Stranded wires of 1 to 6 mm² have to be clamped against the back of a fixed bar, 4.8 mm wide and 1.2 mm thick, in a contactor that holds four such terminals (1.2 million a year). An M4 x 0.7 screw turns with its tip on the bar's front face, the datum, and its head 7.5 mm ahead, so this part travels along the thread under 1.2 N m / (0.2 x 4 mm) = 1.5 kN. Its pocket is 7.4 mm wide and 6.4 mm long in the wire's direction, with a floor 6.4 mm behind the datum; toward the wire entry room 5.2 mm wide reaches 4.7 mm from the screw's axis and 10.3 mm behind the datum, and the entry, 5.2 mm wide and 1.3 to 5.9 mm behind it, must not let a wire slip in behind the raised clamp, even in a damp cellar's poor light.

The screw stays where it is, so the clamp is a cage that climbs its thread and pulls the wire up to the bar. It is folded from 1 mm DC01 strip, which takes the 0.5 mm inside radii. It is then tapped, case hardened for the thread and zinc plated against damp.

The window is 5 mm wide and opens 4.2 mm, enough for a 6 mm² conductor of about 3.1 mm. The cage rises 4 mm, which leaves 0.2 mm, so a 1 mm² wire is gripped too.

Both ends of the strip lap over the bar and are tapped together. That gives 2 mm of thread and a mean shear of 1,500 / (π x 4 x 2) = 60 MPa; one flap alone would see twice that. The two sides carry 1,500 / (2 x 6 x 1) = 125 MPa. How far the flaps bend has to be tested.

An apron folded back from the floor shuts the entry as the cage rises. It is 3.6 mm wide and leaves 0.8 mm at each side, too little for a 1 mm² wire.

CAD program (build123d, mm):

```python
"""Power cage."""

from build123d import *

CUT = Mode.SUBTRACT
PLAY = 0.2  # running clearance of moulded pieces
SNUG = 0.1  # round what only lies in the case
TOP = 40.5
ROOF = 39
POWER = dict(d=4, pitch=0.7, length=7.5, tip=17.2, strip=1, window=5, long=6, opening=4.2, wall=(ROOF, TOP))
CAGE_GAP = 0.3
BAR_T = 1.2


def cage_travel(size):
    """The round corners of the floor meet the bar a little before the floor does."""
    return size["opening"] - size["strip"] / 5


def cage_line(size):
    """Middle of the strip, from the end of the inner flap round to the end of the outer one."""
    t = size["strip"]
    side, floor, inner = (size["window"] + t) / 2, -BAR_T - size["opening"] - t / 2, CAGE_GAP + t / 2
    outer = inner + t + SNUG
    return [(side - 0.75 * t, inner), (-side, inner), (-side, floor), (side, floor), (side, outer), (-side, outer)]


def apron_width(size):
    return size["window"] - size["strip"] - 2 * PLAY


size = POWER

t, line = size["strip"], cage_line(size)
floor, mouth = line[2][1], size["long"] / 2 + t
with BuildPart() as folded:
    with BuildSketch():
        with BuildLine():
            FilletPolyline(*line, radius=t)
        trace(line_width=t)
    extrude(amount=size["long"] / 2, both=True)

    # Apron, which shuts the entry behind the rising floor
    with BuildSketch(Plane.YZ):
        with BuildLine():
            FilletPolyline((floor, 0), (floor, mouth), (floor + t / 2 - cage_travel(size), mouth), radius=t)
        trace(line_width=t)
    extrude(amount=apron_width(size) / 2, both=True)
    with BuildSketch(Plane.ZX):
        Circle(size["d"] / 2)
    extrude(amount=size["length"], mode=CUT)

result = folded.part
```
